- First section of a drone's removable left wing, from X −218 to X −357. S is mm behind the nose, X from the centreline, Z above ground.
- Root face: section from S 708 to 1085, 47 thick. It meets a fixed rib on the fuselage; the outer end is glued to the next section.
- A 38 mm carbon tube starts at X −221, at S 836, Z 352.5. A metal lever on it, flush with that end, has a hub 42 in diameter and 14 long, and at the same end a 4 mm arm to an eye of 26 at S 965, Z 348. A 15.9 mm tube slides through the eye and on outboard.
- Between −20 and +40 °C the panel moves up to 2.3 mm along tube and lever, which carry the twist.
- Plugs in the root face at Z 351: 52 × 16 × 24 deep at S 786; 28 × 12 × 14 deep at S 900, within the lever's window of 36 × 19.
- The fuselage offers a socket for a tongue of 14 × 8 at S 1000, Z 341 to 349, with an M4 screw from above at X −183.
- 40 a year.

The lever has to lie inside the root face without touching the panel, or the nylon would take the twist meant for the tubes. So I sink a well in its outline, with 0.5 mm round it, and 0.4 mm round the hub where it goes deeper than the arm. The well is 10 mm deep for the arm and 20 mm for the hub, which leaves 3 mm of float each way against the 2.3 mm of movement.

The well's floors carry the first collars for the two tubes. The large tube has 0.2 mm of play and the small one 0.4; neither is glued here.

A tongue reaches inboard past the screw at X −183 and holds its M4 insert. It grows from a wider block between the skins, and its end is chamfered to find the socket. It only keeps the wing from sliding off.

Skin and ribs are 0.8 mm and the root face 1.2 mm, with stringers between the end ribs. The plugs sit in pockets with shoulders. All of it is one piece of sintered PA12, built along the span for true bores.

The model, in CadQuery:

```python
"""Root panel left, drawn as the right one and then mirrored. Y is minus S; X and Z are as in the brief."""

import math
import cadquery as cq

SIDES = (1, -1)  # right, left
SKIN, WALL, RIB, LAND = 0.8, 1.0, 0.8, 1.5  # flying surfaces, covers and the forward body; the rest of the fuselage; ribs; frames and rims
PLAY, SLIDE, SEAM = 0.2, 0.4, 0.8  # round the plugs and the large tube; round the small tube; width of a panel seam
SLOT_X = 183
WING = [(218, 708), (1350, 752)]  # offsets and stations of the leading edge
TRAILING = 1085
THICKNESS, CAMBER, INCIDENCE, TRAILING_Z, TRAILING_EDGE = 0.125, 0.025, 2, 336, 1.2
ROOT = 218
BAND = (357, 433)
OUTER_JOINT = 832
TORQUE_TUBE, REAR_JOINER = (836, 352.5, 38), (965, 348, 15.9)  # station, z and diameter
LEVER_THICK, LEVER_HUB, LEVER_EYE, LEVER_FLOAT = 4, (42, 14), (26, 16), 3  # the hub's diameter and length; the eye's diameter and bore; room each way along the span
COLLAR = 8  # length of a rib's seat on a spar
LOCK_STATION, LOCK_Z, TONGUE = 1000, (341, 349), 14  # tongues that lock the wings on
STRINGERS, STRINGER = (793, 836, 879, 922, 965, 1008), 4.5  # inside both skins, from rib to rib: stations and depth
POWER_PLUG = (52, 16)
POWER_PLUG_STATION = 786
POWER_PLUG_DEPTH = 24
SIGNAL_PLUG, SIGNAL_PLUG_STATION = (28, 12), 900
PLUG_Z, PLUG_DEPTH = 351, 14


def block(xs, stations, zs=(0, 700)):
    size = [high - low for low, high in (xs, stations, zs)]
    return cq.Workplane("XY", origin=(xs[0], -stations[1], zs[0])).box(*size, centered=False)


def about(middle, size):
    return middle - size / 2, middle + size / 2


def leading_edge(x):
    (x0, start), (x1, end) = WING
    return start + (end - start) * (x - x0) / (x1 - x0)


def foil_heights(x, station):
    """Lower and upper surface of a NACA four-digit section."""
    leading = leading_edge(x)
    chord = TRAILING - leading
    u = max((station - leading) / chord, 0)
    half = 5 * THICKNESS * chord * (0.2969 * math.sqrt(u) - 0.126 * u - 0.3516 * u ** 2 + 0.2843 * u ** 3 - 0.1036 * u ** 4) + u * TRAILING_EDGE / 2
    mean = TRAILING_Z + (TRAILING - station) * math.tan(math.radians(INCIDENCE)) + 4 * CAMBER * chord * u * (1 - u)
    return mean - half, mean + half


def foil_section(x, wall=0):
    """The section at this offset, or what lies a wall inside it."""
    leading, end = leading_edge(x), TRAILING
    while wall > 0 and (heights := foil_heights(x, end))[1] - heights[0] < 2 * wall + 0.8:
        end -= 0.1

    def outline(t):
        station = leading + (end - leading) * (1 - math.cos(t * math.pi / 2))
        return cq.Vector(station, foil_heights(x, station)[t > 0])

    points = []
    for k in range(-16, 17):
        here = outline(k / 16)
        along = (outline(min(k / 16 + 0.002, 1)) - outline(max(k / 16 - 0.002, -1))).normalized()
        points.append((-(here.x + wall * along.y), here.y - wall * along.x))
    return cq.Workplane("YZ", origin=(x, 0, 0)).spline(points, parameters=list(range(33))).close().val()


def wing(start, end, wall=0):
    """The wing between two offsets, or what lies a wall inside it."""
    return cq.Workplane(obj=cq.Solid.makeLoft([foil_section(x, wall) for x in (start, end)]))


def rib_window(x, stations):
    """A lightening hole that leaves a flange along each skin; cables pass through it."""
    (front_low, front_high), (rear_low, rear_high) = (foil_heights(x, station) for station in stations)
    flange = min(4.5, (rear_high - rear_low) / 4)
    front, rear = -stations[0], -stations[1]
    corners = [(front, front_low + flange), (rear, rear_low + flange), (rear, rear_high - flange), (front, front_high - flange)]
    radius = 0.35 * (min(front_high - front_low, rear_high - rear_low) - 2 * flange)
    window = cq.Sketch().polygon(corners + corners[:1]).vertices().fillet(radius)
    return cq.Workplane("YZ", origin=(x - 2, 0, 0)).placeSketch(window).extrude(4)


def spar_rod(spar, offsets, grow=0):
    station, z, d = spar
    return cq.Workplane("YZ", origin=(offsets[0], -station, z)).circle((d + grow) / 2).extrude(offsets[1] - offsets[0])


def plug_seat(panel, face, station, size, depth=PLUG_DEPTH):
    """A pocket with a shoulder, for half of a self-mating connector."""
    def room(grow, start, end):
        return block((face + start, face + end), about(station, size[0] + grow), about(PLUG_Z, size[1] + grow))

    return panel.union(room(2.6, 0.6, depth + 1.2)).cut(room(PLAY, 0, depth)).cut(room(-3, 0, depth + 2))


def stringers(offsets, stations):
    """Blades inside the lower and the upper skin, from one end rib to the other; they keep the skins from buckling."""
    def section(x, station, upper):
        skin, inward = foil_heights(x, station)[upper], -1 if upper else 1
        (s0, s1), z0, z1 = about(station, SKIN), skin + inward * SKIN / 2, skin + inward * (SKIN + STRINGER)
        return cq.Wire.makePolygon([cq.Vector(x, -s, z) for s, z in ((s0, z0), (s1, z0), (s1, z1), (s0, z1))], close=True)

    return [cq.Workplane(obj=cq.Solid.makeLoft([section(x, station, upper) for x in (offsets[0] + 1, offsets[1] - 0.6)], True))
            for station in stations for upper in (0, 1)]


def spar_seats(panel, spar, seats, offsets, play):
    """Collars for a spar, and its way between two offsets, with a lead-in at each."""
    station, z, d = spar
    for seat in seats:
        panel = panel.union(spar_rod(spar, seat, play + 2 * RIB))
    panel = panel.cut(spar_rod(spar, (offsets[0] - 1, offsets[1] + 1), play))
    for x, way in zip(offsets, SIDES):
        lead_in = cq.Solid.makeCone(d / 2 + 0.7, d / 2, 0.7, cq.Vector(x, -station, z), cq.Vector(way, 0, 0))
        panel = panel.cut(cq.Workplane(obj=lead_in))
    return panel


def wing_shell(start, end):
    """A length of wing with a rib at each end and one between. The first rib is closed and shows a groove at the seam."""
    middle = (start + end) / 2
    first = start + SEAM / 2
    shell = wing(first, end).union(wing(start, first + RIB / 2, SEAM))
    for bay in ((first + RIB, middle - RIB / 2), (middle + RIB / 2, end - RIB)):
        shell = shell.cut(wing(*bay, SKIN))
    for x in (middle, end):
        for stations in ((leading_edge(x) + 18, 814), (858, 951), (980, 1016)):
            shell = shell.cut(rib_window(x, stations))
    seats = [(start + 0.6, start + COLLAR), about(middle, COLLAR), (end - COLLAR, end - 0.6)]
    for spar, play in ((TORQUE_TUBE, PLAY), (REAR_JOINER, SLIDE)):
        shell = spar_seats(shell, spar, seats, (start, end), play)
    return shell


def lock_tongue(panel, face, screw_x):
    """Reaches inboard from a joint face and carries the insert for the lock screw."""
    root = block((face + 0.6, face + 9), about(LOCK_STATION, TONGUE + 6)).intersect(wing(face, face + 10, SKIN / 2))
    tab = block((screw_x - 6, face + 2), about(LOCK_STATION, TONGUE), LOCK_Z).faces("<X").edges().chamfer(1)
    bore = cq.Workplane("XY", origin=(screw_x, -LOCK_STATION, LOCK_Z[0])).circle(2.5).extrude(LOCK_Z[1] - LOCK_Z[0])
    return panel.union(root).union(tab).cut(bore)


def inner_stringers(offsets):
    """The pair at the torque tube is cut back to 0.3 mm from it."""
    tube = spar_rod(TORQUE_TUBE, (0, OUTER_JOINT), PLAY + SLIDE)
    return [blade.cut(tube) for blade in stringers(offsets, STRINGERS)]


HUB_STATION, HUB_Z, TUBE_D = TORQUE_TUBE
EYE_STATION, EYE_Z, _ = REAR_JOINER
LEVER_ARM = cq.Vector(0, HUB_STATION - EYE_STATION, EYE_Z - HUB_Z)
LEVER_LENGTH = round(LEVER_ARM.Length, 1)


def lever_plane(x):
    """The hub's centre at this offset, with x toward the eye and z outboard."""
    return cq.Plane(origin=(x, -HUB_STATION, HUB_Z), xDir=LEVER_ARM, normal=(1, 0, 0))


def lever_room(start, gap, floor=0):
    """The lever with this gap round it (0.1 less round the hub, past the arm) and its float along the span, from the offset start outboard."""
    arm, hub_end = (ROOT + 2 * LEVER_FLOAT + length + floor for length in (LEVER_THICK, LEVER_HUB[1]))
    hub, eye = LEVER_HUB[0] / 2 + gap, LEVER_EYE[0] / 2 + gap
    lean = math.asin((hub - eye) / LEVER_LENGTH)
    on_hub, on_eye = ([(x + radius * math.sin(lean), side * radius * math.cos(lean)) for side in SIDES]
                      for x, radius in ((0, hub), (LEVER_LENGTH, eye)))
    return (
        cq.Workplane(lever_plane(start))
        .moveTo(*on_hub[0])
        .threePointArc((-hub, 0), on_hub[1])
        .lineTo(*on_eye[1])
        .threePointArc((LEVER_LENGTH + eye, 0), on_eye[0])
        .close()
        .extrude(arm - start)
        .union(spar_rod(TORQUE_TUBE, (arm - 1, hub_end), LEVER_HUB[0] + 2 * gap - TUBE_D - PLAY))
    )


def make_root_panel_right():
    floors = [ROOT + 2 * LEVER_FLOAT + length for length in (LEVER_HUB[1], LEVER_THICK)]
    panel = wing_shell(ROOT, BAND[0])
    for blade in inner_stringers((ROOT, BAND[0])):
        panel = panel.union(blade)
    # The torque lever lies in a well in the root face, whose floor carries the first collars
    panel = panel.union(lever_room(ROOT + 0.7, 0.5 + LAND, WALL).intersect(wing(ROOT, BAND[0], SKIN / 2)))
    panel = panel.cut(lever_room(ROOT - 1, 0.5))
    for spar, floor, play in zip((TORQUE_TUBE, REAR_JOINER), floors, (PLAY, SLIDE)):
        panel = spar_seats(panel, spar, [(floor + 0.6, floor + COLLAR)], (floor, floor + 2 * COLLAR), play)
    panel = plug_seat(panel, ROOT, POWER_PLUG_STATION, POWER_PLUG, POWER_PLUG_DEPTH)
    panel = plug_seat(panel, ROOT, SIGNAL_PLUG_STATION, SIGNAL_PLUG)
    return lock_tongue(panel, ROOT, SLOT_X)


right = make_root_panel_right()

result = right.mirror("YZ")
```
